This member joins the front of a desktop equipment rack's base. Datum: centre of its lower front edge; x sideways, y back, z up, in mm.

- Two uprights lean back 10°. Their flat front flanges span x = ±225.4 to ±250, start 7 up the lean in a plane that meets z = 0 at y = 2, and hold M6 threads at x = ±234.5, 16 and 36 up the lean. Stop them closing in.
- Two leg floors, undersides at z = 2, start at y = 6 and span x = ±212 to ±248.5. Each has 6.6 holes at (±240, 41) and (±223, 14), and an M6 thread at (±230, 26) for a foot's stud. The foot seats at z = 0.
- Leg walls stand beyond x = ±250. Equipment starts 51.5 up the lean.
- Hold each leg square against 75 N sideways at y = 279.
- One M5 earth point, bonded to the uprights.
- Indoors; 3,000 a year.

The foot seats and the leg floors are 2 mm apart, so 2 mm DC01 sheet fills the gap. At 3,000 a year it is turret punched, folded on a brake and powder coated, with the screwed laps masked for bonding.

The section is a channel open to the rear. Its face leans 10° and stands 45 mm high. The 48 mm bottom flange passes under both legs. The top flange is 450.3 mm long and fits between the uprights with 0.25 mm a side, which spaces them. Beyond it the face runs on as flat ears with 6.6 mm screw holes, and round-ended reliefs separate flange from ear.

Two half-sheared pegs a side, 6 mm across and 1.2 mm high, enter the leg's holes. They are 32 mm apart, and the one at y = 41 takes the most: with the lever from the other peg, 75 N x 265 mm / 32 mm = 620 N. That is 129 MPa in bearing on the 0.8 mm of thickness that still joins a peg to the sheet. The M5 thread is tapped in the bottom flange, clear of the legs.

The part in OpenSCAD (millimetres):

```openscad
// Crossbar.

$fn = 96;

T = 2;
BEND_R = 1.5;  // inside radius of every bend
BEND_OUT = BEND_R + T;
RELIEF_W = T;  // round-ended notch where a flange ends
CORNER = 2;  // free corners of legs and crossbar
WIDTH = 504;
BASE_H = 45;
LEAN = 10;
SIN = sin(LEAN);
COS = cos(LEAN);
TAN = tan(LEAN);
WEB_X = WIDTH / 2 - T;  // where an upright's web meets a leg's wall
OPENING = 450.8;
FRONT_W = WEB_X - OPENING / 2;
SCREW_PITCH = 20;
SCREW_HOLE = 6.6;
FRONT_SCREW_X = 234.5;
FRONT_SCREW_UP = 16;
FRONT_SCREW_UPS = [FRONT_SCREW_UP, FRONT_SCREW_UP + SCREW_PITCH];
BAR_GAP = 0.25;  // from the bar's ends to the legs' bends, and from the uprights to the top flange that spaces them
BAR_L = WIDTH - 2 * (BEND_OUT + BAR_GAP);
BAR_H = BASE_H / COS;
BAR_TOP_L = OPENING - 2 * BAR_GAP;
BAR_TOP_W = 15;
BAR_FLOOR_W = 48;  // bottom flange; its ends show under the legs
EARTH_D = 5;  // M5 thread for an earth lug, in a bare pad on the bottom flange
EARTH_AT = [190, 36];
PEG_D = 6;  // half-sheared from the crossbar into holes in the floor, to keep the leg square
PEG_H = 1.2;
PEGS = [[12, 41], [29, 14]];  // in, y
FRONT_FOOT = [22, 26];
EAR_ROOT = BAR_H - BEND_OUT;
EPS = 0.01;

// (y, z) in the base of a point that lies behind the crossbar's face and up the lean
function leaning(back, up) = [back * COS + up * SIN, up * COS - back * SIN];

// (x, y) in the base of a point on the right leg
function in_base(at) = [WIDTH / 2 - at[0], at[1]];

function arc(centre, r, from, to) =
    let (n = ceil(abs(to - from) / 360 * $fn))
    [for (i = [0:n]) let (a = from + (to - from) * i / n) centre + r * [cos(a), sin(a)]];

// the crossbar's front: its y runs up the lean from the base's lower front edge
module on_face() {
    rotate([90 - LEAN, 0, 0]) children();
}

module both_sides() {
    children();
    mirror([1, 0, 0]) children();
}

// waste outside a rounded corner that points to +x, +y
module corner_waste() {
    translate([-CORNER, -CORNER])
        difference() {
            square(CORNER + EPS);
            circle(CORNER);
        }
}

module folded_strip() {
    knee = [BEND_OUT / COS + BEND_OUT * TAN, BEND_OUT];
    top = leaning(BEND_OUT, BAR_H - BEND_OUT);
    rotate([90, 0, 90])
        linear_extrude(BAR_L, center = true)
            polygon(concat(
                [[BAR_FLOOR_W, 0]],
                arc(knee, BEND_OUT, 270, 180 - LEAN),
                arc(top, BEND_OUT, 180 - LEAN, 90 - LEAN),
                [leaning(BAR_TOP_W, BAR_H), leaning(BAR_TOP_W, BAR_H - T)],
                arc(top, BEND_R, 90 - LEAN, 180 - LEAN),
                arc(knee, BEND_R, 180 - LEAN, 270),
                [[BAR_FLOOR_W, T]]
            ));
}

module flanges() {
    difference() {
        folded_strip();
        both_sides() {
            // the top flange stops short of the upright
            on_face()
                translate([BAR_TOP_L / 2, EAR_ROOT, -BAR_TOP_W - EPS])
                    cube([FRONT_W + T, BAR_TOP_W, BAR_TOP_W + 2 * EPS]);

            // round both flanges' free corners
            on_face()
                translate([BAR_TOP_L / 2, BAR_H - T - EPS, -BAR_TOP_W])
                    rotate([-90, 0, 0])
                        linear_extrude(T + 2 * EPS) corner_waste();
            translate([BAR_L / 2, BAR_FLOOR_W, -EPS])
                linear_extrude(T + 2 * EPS) corner_waste();
        }
    }
}

module crossbar() {
    difference() {
        union() {
            flanges();
            both_sides() {
                // flat ear
                on_face()
                    translate([BAR_TOP_L / 2 + RELIEF_W, EAR_ROOT - EPS, -T])
                        cube([(BAR_L - BAR_TOP_L) / 2 - RELIEF_W, BAR_H - EAR_ROOT + EPS, T]);

                for (peg = PEGS)
                    translate(in_base(peg)) cylinder(d = PEG_D, h = T + PEG_H);
            }
        }

        both_sides() {
            // screw holes, and the end of the bend relief
            on_face() {
                for (up = FRONT_SCREW_UPS)
                    translate([FRONT_SCREW_X, up, -T - EPS])
                        cylinder(d = SCREW_HOLE, h = T + 2 * EPS);
                translate([(BAR_TOP_L + RELIEF_W) / 2, EAR_ROOT, -T - EPS])
                    cylinder(d = RELIEF_W, h = T + 2 * EPS);
            }

            for (peg = PEGS)
                translate(in_base(peg))
                    translate([0, 0, -EPS]) cylinder(d = PEG_D, h = PEG_H + EPS);

            translate(in_base(FRONT_FOOT))
                translate([0, 0, -EPS]) cylinder(d = SCREW_HOLE, h = T + 2 * EPS);
        }

        translate([EARTH_AT[0], EARTH_AT[1], -EPS])
            cylinder(d = EARTH_D, h = T + 2 * EPS);
    }
}

crossbar();
```
